This forearm joins a foundry robot's elbow to its wrist. Measured from the elbow axis (x forward, y left, z up), it meets a reducer at y −160 (body 240 mm, 24 M10 on 266 mm), a wrist at x 775, z 115 (238 mm across, 20 M10 on 216 mm), the elbow motor at x 29, y 131, z 93 (pilot 114.3 mm, four M12 on 200 mm), whose 30 mm pinion shaft crosses to the reducer, and two wrist motors at x −130, y ±68, z 147 (pilot 110 mm, four M8 on 145 mm), whose 28 mm shafts run forward inside it. The wrist's gear plate enters the mouth 46 mm deep at 198 mm across, with a 100 mm square motor behind it that is plugged in through a hatch. A hose tray sits on top at z 250 (M8 at x 320, 450 and 580), and cable and hose clamps at x 170, z 250 (M8), x 450, z −3 (M8) and x 385, y −126, z 140 (M12). A 210 kg load hangs 1,435 mm ahead, end buffers strike at y −190 (x 259, z 180 and x 307, z 72), and dust must stay out; we need 300 a year.

Stiffness matters more than strength here. A closed tube about 224 mm across with 13 mm walls has a second moment of 48 million mm⁴, so 2,060 N at 1,435 mm bends it roughly 0.25 mm in ductile iron. Aluminium would give 0.6 mm.

The tube also leaves about 10 mm outside the two drive shafts. The tightest spot is the edge of the reducer's seat, which the right shaft passes by 3.5 mm. At 300 a year a pattern pays, so the arm is sand cast on its side, parted at y 0 along the tube, with 1.5° of draft on its flanks. Round the reducer flange, which reaches some 140 mm below the tube, the parting steps out to y −120, or the pattern would lock in the sand. A straight flange rim or rear motor pad would have no draft and tear the mould, so the rim widens from 290 mm at its face to 292 mm at y −120. The pad's top falls by 3.5 mm from y 0 to either end; its underside rises by 3.5 mm from y 0 to the left end, but sinks by 3 mm from y 0 to the flange, as the sand there leaves to the left. The buffer block has 1°, which will do. Two hollows between the flange and the metal left of it would still lock the pattern, so both are filled as far as the flange's cone, with at least 1.5° of draft. One would lie behind the lower rear corner of the elbow motor's pad, which hangs some 20 mm below the tube; the other along the tube's underside, which curves up before it meets the flange, most of all at x 100 to 145. Both fills are thicker than the 13 mm walls, so the foundry sets chills against them. The bores for motors and wrist, and a 100 mm hatch opening on the left, let the core be held and cleaned out. The reducer's bore is a blind pocket, closed off from the inside by a wall that is 14 mm thick once machined.

Motor and reducer faces are raised pads, machined after casting. Inside, a boss takes a needle bearing close to the reducer, since the long pinion would otherwise bend away from its mesh. A cast block on the right side takes both end buffers.

The part in FreeCAD (millimetres):

```python
"""Arm."""

import math
import FreeCAD as App
import Part
from FreeCAD import Vector

FRONT, BACK, LEFT, RIGHT, UP, DOWN = (1, 0, 0), (-1, 0, 0), (0, 1, 0), (0, -1, 0), (0, 0, 1), (0, 0, -1)
PITCH = {3: 0.5, 4: 0.7, 5: 0.8, 6: 1, 8: 1.25, 10: 1.5, 12: 1.75, 14: 2, 16: 2, 20: 2.5, 24: 3}
LEAD_IN = 0.8
BEARING_FIT = 0.011
HUB_FIT = 0.02
CORD = 2.5
CORD_DEPTH = 2
DRILL_POINT, LONG_DRILL_POINT = 140, 118
DRAFT = 1.5


def at(x=0, y=0, z=0, way=UP, across=None):
    """A place whose z axis points along way."""
    z_axis = Vector(*way)
    x_axis = Vector(*(across or (LEFT if way[0] else FRONT)))
    return App.Placement(Vector(x, y, z), App.Rotation(x_axis, z_axis.cross(x_axis), z_axis, "ZXY"))


def turn(angle):
    """A turn about z."""
    return App.Placement(Vector(0, 0, 0), App.Rotation(Vector(0, 0, 1), angle))


def lift(z, places):
    return [place * at(0, 0, z) for place in places]


def spread(count, start=0):
    return tuple(start + k * 360 / count for k in range(count))


def polar(radius, angle):
    return radius * math.cos(math.radians(angle)), radius * math.sin(math.radians(angle))


def ring(place, bolts):
    circle, angles = bolts
    return [place * at(*polar(circle / 2, angle)) for angle in angles]


def radial(place, radius, angle, z):
    """A place on a cylinder about that place's z axis, looking outward."""
    return place * turn(angle) * at(radius, 0, z, FRONT)


def grid(place, xs, ys):
    return [place * at(x, y) for x in xs for y in ys]


def bored(places, d, depth, drilled=0, pitch=0, point=DRILL_POINT, lead_in=0):
    """The places of a hole and the corners (diameter, z) of its half section."""
    corners = [(0, 0), (d + 2 * lead_in, 0)]
    if lead_in:
        corners.append((d, -lead_in))
    if not drilled:
        return places, corners + [(d, -depth), (0, -depth)]
    core = d - pitch
    if pitch:
        corners += [(d, -depth), (core, -depth)]
    return places, corners + [(core, -drilled), (0, -drilled - core / 2 / math.tan(math.radians(point / 2)))]


def tapped(places, d, depth, through=False, pitch=None):
    pitch = pitch or PITCH[d]
    return bored(places, d, depth, 0 if through else depth + 2.5 * pitch, pitch)


def sunk(places, d, depth):
    """Counterbores and other flat-bottomed holes that fit nothing."""
    return bored(places, d, depth)


def seat(places, d, depth):
    """Bored seats with a lead-in."""
    return bored(places, d, depth, lead_in=LEAD_IN)


def bearing_seat(name):
    """The middle of M7 or, for a needle bearing, of P7."""
    return round(BEARINGS[name][1] - BEARING_FIT - (HUB_FIT if name[0] in "HN" else 0), 3)


def reamed(places, d, depth):
    """H7 holes for pins."""
    return bored(places, d, depth - 1, depth, point=LONG_DRILL_POINT)


def oil_ports(places, depth):
    """Drilled that deep, and tapped at the mouth for a plug M12x1.5."""
    return bored(places, 12, 18, depth, 1.5, LONG_DRILL_POINT)


ARM_RISE = 115
RANGE = {"A1": (-185, 185), "A2": (-140, -5), "A3": (-120, 168), "A4": (-350, 350), "A5": (-125, 125), "A6": (-350, 350)}
ZERO_PIN_D = 6
ZERO_PIN_DEPTH = 8
DOWEL_D = 10
DOWEL_DEPTH = 9
# bolts are given as the diameter of their circle and their angles
MAIN_MOTOR_SIDE, MAIN_MOTOR_PILOT, MAIN_MOTOR_BOLTS = 180, 114.3, (200, spread(4, 45))
WRIST_MOTOR_PILOT, WRIST_MOTOR_BOLTS = 110, (145, spread(4, 45))
A3_REDUCER_BODY, A3_REDUCER_FLANGE, A3_REDUCER_CASE_BOLTS = 240, 290, (266, spread(24, 7.5))
A3_DOWELS = (A3_REDUCER_CASE_BOLTS[0], (0,))
WRIST_PINION_MODULE, WRIST_PINION_TEETH = 2, 20
A4_WHEEL_TEETH = 55
BEARINGS = {  # bore, outside diameter and width; this arm takes only the NK30
    "6002": (15, 32, 9), "6004": (20, 42, 12), "61904": (20, 37, 9), "61907": (35, 55, 10), "61913": (65, 90, 13),
    "HK1712": (17, 23, 12), "NK30": (30, 40, 20), "NA6906": (30, 47, 30), "NA6908": (40, 62, 40),
}
OVERTRAVEL = 2
BUFFER_HEIGHT = 36
A3_STOP_RADIUS, A3_STOP_Y, A3_LUG_HALF = 290, -190, 88
ARM_REAR = -130
ARM_FRONT = 775
ARM_WALL = 13
ARM_ROWS = [  # x, bottom, top, left, right, fullness
    (-112, 66, 226, 131, -131, 5), (-50, 24, 238, 126, -126, 4), (40, -6, 245, 114, -114, 3.2), (170, -12, 243, 112, -112, 2.8),
    (320, -2, 232, 111, -111, 2.3), (450, 3, 227, 112, -112, 2), (600, -1, 231, 116, -116, 2), (790, -4.5, 234.5, 119.5, -119.5, 2),
]
A3_FACE = -160
A3_MOTOR = at(29, 131, 93, LEFT)
A3_SUPPORT = at(A3_MOTOR.Base.x, A3_FACE + 66, A3_MOTOR.Base.z, RIGHT)  # a needle bearing carries the pinion 28 from its mesh, with the seal behind it
A3_SEAL_DEPTH, A3_SUPPORT_LENGTH = 28, 33
SHAFT_RADIUS = WRIST_PINION_MODULE * (WRIST_PINION_TEETH + A4_WHEEL_TEETH) / 2
SHAFT_ANGLES = {"A4": 25, "A5": 155}  # about the forearm, from the left
REAR_MOTORS = {axis: at(ARM_REAR, polar(SHAFT_RADIUS, angle)[0], ARM_RISE + polar(SHAFT_RADIUS, angle)[1], BACK) for axis, angle in SHAFT_ANGLES.items()}
WRIST_BOLTS = (216, spread(20, 9))
GEAR_PLATE_D, GEAR_PLATE_THICKNESS, GEAR_PLATE_SUNK = 198, 60, 14
ARM_MOUTH = at(ARM_FRONT, 0, ARM_RISE, FRONT)
HATCH = at(400, 122, ARM_RISE, LEFT)
HATCH_D = 140
HATCH_BORE = 100
HATCH_BOLTS = (122, spread(4, 45))
HATCH_RING = 105
ARM_CONDUIT_CLAMP = at(385, -126, 140, RIGHT)
ARM_TOP, ARM_HOSE_CLIP = at(0, 0, 250), at(450, 0, -3, DOWN)
ARM_DRAIN = at(706, 0, -6, DOWN)  # lets condensate out
ARM_CABLE_CLAMP, TRAY_SCREWS = ARM_TOP * at(170, 0), grid(at(), (320, 450, 580), (0,))
ARM_BOSSES = [ARM_CABLE_CLAMP] + [ARM_TOP * place for place in TRAY_SCREWS]
A3_OIL_PORTS = [at(way[0] * 146, A3_FACE + 63, way[2] * 146, way) for way in (BACK, DOWN)]
ARM_ZERO = radial(at(way=LEFT), A3_REDUCER_FLANGE / 2, 180, A3_FACE + 12)
ARM_DOWELS = ring(at(0, A3_FACE, 0, RIGHT), A3_DOWELS) + [ARM_MOUTH * at(0, WRIST_BOLTS[0] / 2)]
ARM_CUTS = [
    seat([at(0, A3_FACE, 0, RIGHT)], A3_REDUCER_BODY, 66),
    tapped(ring(at(0, A3_FACE, 0, RIGHT), A3_REDUCER_CASE_BOLTS), 10, 22),
    seat([A3_SUPPORT], bearing_seat("NK30"), A3_SEAL_DEPTH),
    sunk(lift(-A3_SEAL_DEPTH, [A3_SUPPORT]), 34, A3_SUPPORT_LENGTH - A3_SEAL_DEPTH),
    seat([A3_MOTOR], MAIN_MOTOR_PILOT, 5),
    tapped(ring(A3_MOTOR, MAIN_MOTOR_BOLTS), 12, 20),
    seat(list(REAR_MOTORS.values()), WRIST_MOTOR_PILOT, 5),
    tapped([hole for place in REAR_MOTORS.values() for hole in ring(place, WRIST_MOTOR_BOLTS)], 8, 15),
    seat([ARM_MOUTH], GEAR_PLATE_D, GEAR_PLATE_THICKNESS - GEAR_PLATE_SUNK),
    tapped(ring(ARM_MOUTH, WRIST_BOLTS), 10, 22),
    tapped(ring(HATCH, HATCH_BOLTS), 6, 13),
    tapped([ARM_CONDUIT_CLAMP], 12, 13),
    tapped([ARM_CABLE_CLAMP, ARM_HOSE_CLIP], 8, 13),
    tapped(ARM_BOSSES[1:], 8, 15),
    sunk([HATCH], HATCH_RING + 2 * CORD, CORD_DEPTH),
    oil_ports(A3_OIL_PORTS, 33),
    sunk(lift(2, [ARM_DRAIN]), 25, 2),
    tapped([ARM_DRAIN], 16, 18, through=True, pitch=1.5),
    reamed(ARM_DOWELS, DOWEL_D, DOWEL_DEPTH),
    sunk(lift(1, [ARM_ZERO]), 10, 1),  # a flat for the zero pin on the tapered rim
    reamed([ARM_ZERO], ZERO_PIN_D, ZERO_PIN_DEPTH),
]


def turned(*corners):
    """The body turned about z, through corners (diameter, z)."""
    points = [Vector(d / 2, 0, z) for d, z in corners]
    return Part.Face(Part.makePolygon(points + points[:1])).revolve(Vector(0, 0, 0), Vector(0, 0, 1), 360)


def boss(place, d, depth, stock=0, taper=3):
    """A cast boss whose face lies at the place; it widens toward its root."""
    slope = math.tan(math.radians(taper))
    cone = Part.makeCone(d / 2 + slope * depth, d / 2 - slope * stock, depth + stock, Vector(0, 0, -depth))
    return cone.transformed(place.toMatrix())


def block(place, outline, depth, corner, taper):
    """A cast block whose face lies at the place, with round corners on a counterclockwise outline; it widens toward its root."""
    wires = []
    for z in (0, -depth):
        radius = corner - z * math.tan(math.radians(taper))
        arcs = []
        for before, here, after in zip(outline[-1:] + outline[:-1], outline, outline[1:] + outline[:1]):
            back, on = (before - here).normalize(), (after - here).normalize()
            centre = here + (back + on) * (corner / back.cross(on).Length) + Vector(0, 0, z)
            arcs.append((
                centre + Vector(-back.y, back.x, 0) * radius,
                centre - (back + on).normalize() * radius,
                centre + Vector(on.y, -on.x, 0) * radius,
            ))
        edges = []
        for arc, following in zip(arcs, arcs[1:] + arcs[:1]):
            edges += [Part.Arc(*arc).toShape(), Part.makeLine(arc[2], following[0])]
        wires.append(Part.Wire(edges))
    return Part.makeLoft(wires, True, True).transformed(place.toMatrix())


def pad(place, length, width, depth, corner=12, taper=3):
    """A cast pad with round corners whose face lies at the place."""
    x, y = length / 2, width / 2
    return block(place, [Vector(-x, -y, 0), Vector(x, -y, 0), Vector(x, y, 0), Vector(-x, y, 0)], depth, corner, taper)


def rod(place, d, start, end):
    return Part.makeCylinder(d / 2, end - start, Vector(0, 0, start)).transformed(place.toMatrix())


def cutters(cuts):
    """What the holes and seats take away."""
    tools = []
    for places, corners in cuts:
        tool = turned(*corners)
        tools += [tool.transformed(place.toMatrix()) for place in places]
    return tools


def spline(points, start, end):
    """The cubic spline through points at parameters 0, 1, 2..., with these derivatives at its ends."""
    spans = len(points) - 1
    weights = [(3, 7, 2)] + [(2, 8, 2)] * (spans - 3) + [(2, 7, 3)]
    ratios, values = [0], [points[0] + start * (1 / 3)]
    for (a, b, c), point in zip(weights, points[1:-1]):
        pivot = b - a * ratios[-1]
        values.append((point * 12 - values[-1] * a) * (1 / pivot))
        ratios.append(c / pivot)
    poles = [points[-1], points[-1] - end * (1 / 3)]
    for ratio, value in zip(reversed(ratios), reversed(values)):
        poles.append(value - poles[-1] * ratio)
    poles.append(points[0])
    poles.reverse()
    curve = Part.BSplineCurve()
    curve.buildFromPolesMultsKnots(poles, [4] + [1] * (spans - 1) + [4], [float(k) for k in range(spans + 1)], False, 3)
    return curve.toShape()


def cross_section(row):
    """A link's outline at one row: two superelliptic halves that lean in from the parting."""
    station, low, high, left, right, fullness = row
    middle, half, edges = (low + high) / 2, (high - low) / 2, []
    for depth in (left, right):
        lean = abs(depth) * math.tan(math.radians(DRAFT))
        fine = []
        for k in range(401):
            cos, sin = polar(1, k * 180 / 400)
            rise = sin ** (2 / fullness) if 0 < k < 400 else 0
            out = (half - lean * rise) * math.copysign(abs(cos) ** (2 / fullness), cos)
            fine.append(Vector(station, depth * rise, middle + out))
        run = [0]
        for a, b in zip(fine, fine[1:]):
            run.append(run[-1] + (b - a).Length)
        points = [fine[0]]
        for k in range(1, 12):
            s = run[-1] * k / 12
            i = sum(r <= s for r in run) - 1
            points.append(fine[i] + (fine[i + 1] - fine[i]) * ((s - run[i]) / (run[i + 1] - run[i])))
        points.append(fine[-1])
        start, end = [Vector(0, way * depth, -lean).normalize() * (run[-1] / 12) for way in (1, -1)]
        edges.append(spline(points, start, end))
    return Part.Wire(edges)


def evened(rows, count=18):
    """Rows at even steps, on curves through the given ones that never overshoot."""
    steps = [math.hypot(b[0] - a[0], max(abs(v - u) for u, v in zip(a[1:5], b[1:5]))) for a, b in zip(rows, rows[1:])]
    rates = [[(v - u) / h for u, v in zip(a, b)] for a, b, h in zip(rows, rows[1:], steps)]
    slopes = [rates[0], *([2 * p * q / (p + q) if p * q > 0 else 0 for p, q in zip(a, b)] for a, b in zip(rates, rates[1:])), rates[-1]]
    starts, out = [0], []
    for step in steps:
        starts.append(starts[-1] + step)
    for i in range(count):
        s = i * starts[-1] / (count - 1)
        k = min(sum(start <= s for start in starts), len(steps)) - 1
        t, h = (s - starts[k]) / steps[k], steps[k]
        weights = (1 + 2 * t) * (1 - t) ** 2, t * t * (3 - 2 * t), t * (1 - t) ** 2 * h, t * t * (t - 1) * h
        out.append([sum(w * v for w, v in zip(weights, values)) for values in zip(rows[k], rows[k + 1], slopes[k], slopes[k + 1])])
    return out


def hull(rows, wall=0):
    """The smooth body through the rows or, with a wall, the room inside it."""
    rows = [(s, low + wall, high - wall, left - wall, right + wall, n) for s, low, high, left, right, n in rows]
    return Part.makeLoft([cross_section(row) for row in evened(rows)], True, False, False, 8)


def slab(x0, x1, y0, y1, z0, z1):
    return Part.makeBox(x1 - x0, y1 - y0, z1 - z0, Vector(x0, y0, z0))


def flange_root():
    """It fills the hollow between the tube and the reducer's flange, from just under the tube; the sand below it leaves to the left."""
    outline = [(-118, 69), (-60, 27), (20, -7), (160, -14), (160, 160), (-118, 160)]
    points = [Vector(x, 3, z) for x, z in outline]
    room = Part.Face(Part.makePolygon(points + points[:1])).extrude(Vector(0, -140, -5))
    root = boss(at(0, A3_FACE + 35, 0, RIGHT), A3_REDUCER_FLANGE + 4, 135, taper=DRAFT)
    return root.common(room).removeSplitter()


def arm_skin():
    slope, middle = math.tan(math.radians(DRAFT)), REAR_MOTORS["A4"].Base.z
    fall = 135 * slope
    skin = hull(ARM_ROWS)

    # the top has its draft from y 0 to either end, the underside from the flange to the left
    outline = [(-135, middle - 81 - fall), (135, middle - 81 + fall), (135, middle + 81 - fall), (0, middle + 81), (-135, middle + 81 - fall)]
    points = [Vector(ARM_REAR, y, z) for y, z in outline]
    rear = Part.Face(Part.makePolygon(points + points[:1])).extrude(Vector(26, 0, 0))
    corners = [e for e in rear.Edges if e.BoundBox.XLength > 25 and abs(e.CenterOfMass.y) > 1]
    skin = skin.fuse(rear.makeFillet(22, corners)).removeSplitter()
    skin = skin.cut(slab(ARM_FRONT, ARM_FRONT + 50, -200, 200, -100, 300))

    skin = skin.fuse(boss(at(0, A3_FACE, 0, RIGHT), A3_REDUCER_FLANGE, 40, taper=DRAFT)).removeSplitter()
    circles = []
    for y, z, d in ((A3_FACE + 40, 0, A3_REDUCER_FLANGE + 80 * slope), (-82, 4, 276), (-45, 30, 220), (-8, 70, 150)):
        circles.append(Part.Wire(Part.makeCircle(d / 2)).transformed(at(0, y, z, RIGHT, UP).toMatrix()))
    skin = skin.fuse(Part.makeLoft(circles, True, False, False, 8)).removeSplitter()
    skin = skin.fuse(flange_root()).removeSplitter()
    # it runs on into the flange's cone, so that no sand is caught behind it
    skin = skin.fuse(pad(A3_MOTOR, MAIN_MOTOR_SIDE + 4, MAIN_MOTOR_SIDE + 4, 170, corner=24, taper=DRAFT)).removeSplitter()
    skin = skin.fuse([
        boss(HATCH, HATCH_D, 45),
        boss(ARM_CONDUIT_CLAMP, 40, 30, taper=10),
        boss(ARM_HOSE_CLIP, 26, 16, taper=10),
        boss(ARM_DRAIN, 30, 10, 2, 10),
    ]).removeSplitter()
    skin = skin.fuse([boss(place, 34, 30, taper=10) for place in ARM_BOSSES]).removeSplitter()

    # the block that the A3 buffers meet
    faces = [turn(180 + limit + side * OVERTRAVEL) * at(A3_STOP_RADIUS, side * (A3_LUG_HALF + BUFFER_HEIGHT)) for limit, side in zip(RANGE["A3"], (-1, 1))]
    outline = [(face * at(x, 0)).Base for face, x in ((faces[0], 34), (faces[0], -34), (faces[1], -34), (faces[1], 34))]
    return skin.fuse(block(at(0, A3_STOP_Y - 26, 0, RIGHT), outline, 150, 8, 1)).removeSplitter()


def arm_room():
    room = hull(ARM_ROWS, ARM_WALL)
    room = room.common(slab(ARM_REAR + 25, ARM_FRONT - 45, -200, 200, -100, 300))
    room = room.cut([
        rod(at(0, A3_FACE, 0, RIGHT), 268, -80, 0),
        rod(A3_SUPPORT, 60, -A3_SUPPORT_LENGTH, 0),
        pad(A3_MOTOR, 180, 180, 32, corner=24, taper=0),
    ]).removeSplitter()
    room = room.fuse([rod(ARM_MOUTH, GEAR_PLATE_D - 8, -60, 40), rod(HATCH, HATCH_BORE, -60, 40), rod(A3_MOTOR, 90, -50, 40)]).removeSplitter()
    room = room.fuse([rod(place, 60, -40, 40) for place in REAR_MOTORS.values()]).removeSplitter()
    return room.fuse(rod(at(0, A3_FACE, 0, RIGHT), A3_REDUCER_BODY - 8, -62, 40)).removeSplitter()


arm = arm_skin().cut(arm_room()).removeSplitter()
result = arm.cut(cutters(ARM_CUTS)).removeSplitter()
Part.show(result)
```
